This part closes the rear of a small servo motor, guides the rotor's rear bearing and carries the encoder board. Datum: the motor case's rear end, z = 0.

- Case: 28 mm outside, 24 mm bore; countersunk M2 screws at z = -3, at 120°, 210° and 330°.
- Bearing: 9 mm outside, from z = -6 to -2. It must slide under a wave spring, 8.8 mm outside and 6.8 inside, working at 2 mm height with up to 11 N.
- The rotor is brought in over a 6.4 mm mandrel that needs guiding here.
- Encoder board: underside at z = 11, holes at (±10.5, 0) for M2 screws that reach 5.2 mm below it.
- A magnet hub, 8 mm across, turns from z = 2 upward.
- Five motor leads pass to the rear at 45°, in a 4 mm bush, with their plug already fitted.
- Warm, up to 100 °C; 1,500 a year.

The bearing seat must run true to the case, so seat and 23.97 mm spigot are turned together from 6061. A 28 mm rim, 1.5 mm thick, stops against the case.

The seat is 9.01 mm, which lets the outer ring slide. It is 6 mm deep: 4 for the bearing and 2 for the spring. Behind it the hole closes to 6.5 mm. That holds the spring and guides the mandrel with 0.05 mm each side.

The board stands on two posts made in one with the bell. Loose spacers would add joints between rotor and sensor. The posts are 4.6 mm across and 9.5 mm high, with 6 mm of M2 thread; the metal round them is milled away.

A plug won't pass a 4 mm hole, so the leads get an open notch from the edge, 4 mm wide. The leads are laid in sideways. The notch ends 7 mm from the axis and leaves 2.5 mm beside the bearing.

The model, in CadQuery:

```python
"""End bell. Its z = 0 is the spigot's inner end, 6 mm inside the case: z = -6 from the brief's datum."""

import math
import cadquery as cq

PLAY = 0.03  # off the shaft, in pilots and running fits
LEAD = 0.3  # lead-in chamfer
PITCH = {2: 0.4, 2.5: 0.45, 3: 0.5}
ROTOR_SEAT = 9
ROTOR_BEARING_W = 4
REAR_SEAT = ROTOR_SEAT + 0.01
CASE_OD = 28
CASE_SPIGOT_L = 6
CASE_SCREW_ANGLES = (120, 210, 330)
CASE_THREAD = 4
CASE_DRILLED = 5
STATOR_OD = 24
BELL_T = 1.5
WAVE_ID = 6.8
WAVE_GAP = 2
BELL_HOLE = WAVE_ID - 0.3  # guides the mandrel that brings the rotor in through the wave spring
POST_D, POST_R, POST_L, POST_THREAD, POST_DRILLED = 4.6, 10.5, 9.5, 6, 7.5
WAY_W, WAY_R, WAY_ANGLE = 4, 9, 45  # the stator's leads, with their plug on, are laid into open notches in end bell and board


def polar(r, angle):
    return r * math.cos(math.radians(angle)), r * math.sin(math.radians(angle))


POSTS = [(POST_R, 0), (-POST_R, 0)]


def tapped_hole(d, thread, drilled):
    """Solid of a hole that goes down from z = 0 and ends in the drill's point."""
    core = d - PITCH[d]
    return (
        cq.Workplane("XZ")
        .polyline([
            (0, 0),
            (d / 2, 0),
            (d / 2, -thread),
            (core / 2, -thread),
            (core / 2, -drilled),
            (0, -drilled - 0.3 * core),
        ])
        .close()
        .revolve(360, (0, 0), (0, 1))
    )


def lead_way(r, height):
    """The open notch for the stator's leads, the centre of its round end r from the axis."""
    return (
        cq.Workplane("XY")
        .pushPoints([polar(r + CASE_OD / 2, WAY_ANGLE)])
        .slot2D(CASE_OD + WAY_W, WAY_W, WAY_ANGLE)
        .extrude(height)
    )


top = CASE_SPIGOT_L + BELL_T
bell = (
    cq.Workplane("XY")
    .circle((STATOR_OD - PLAY) / 2)
    .extrude(CASE_SPIGOT_L)
    .faces(">Z").workplane()
    .circle(CASE_OD / 2)
    .extrude(BELL_T)
    .faces(">Z").workplane()
    .hole(BELL_HOLE)
    .faces("<Z").workplane()
    .hole(REAR_SEAT, ROTOR_BEARING_W + WAVE_GAP)
)
bell = bell.faces("<Z").edges().chamfer(LEAD)
bell = bell.faces(">Z").edges(cq.selectors.RadiusNthSelector(-1)).chamfer(LEAD)
bell = bell.union(cq.Workplane("XY", origin=(0, 0, top)).pushPoints(POSTS).circle(POST_D / 2).extrude(POST_L))
for x, y in POSTS:
    bell = bell.cut(tapped_hole(2, POST_THREAD, POST_DRILLED).translate((x, y, top + POST_L)))
bell = bell.cut(lead_way(WAY_R, top))
for a in CASE_SCREW_ANGLES:
    bell = bell.cut(
        tapped_hole(2, CASE_THREAD, CASE_DRILLED)
        .rotate((0, 0, 0), (0, 1, 0), 90)
        .translate((STATOR_OD / 2, 0, CASE_SPIGOT_L / 2))
        .rotate((0, 0, 0), (0, 0, 1), a)
    )

result = bell
```
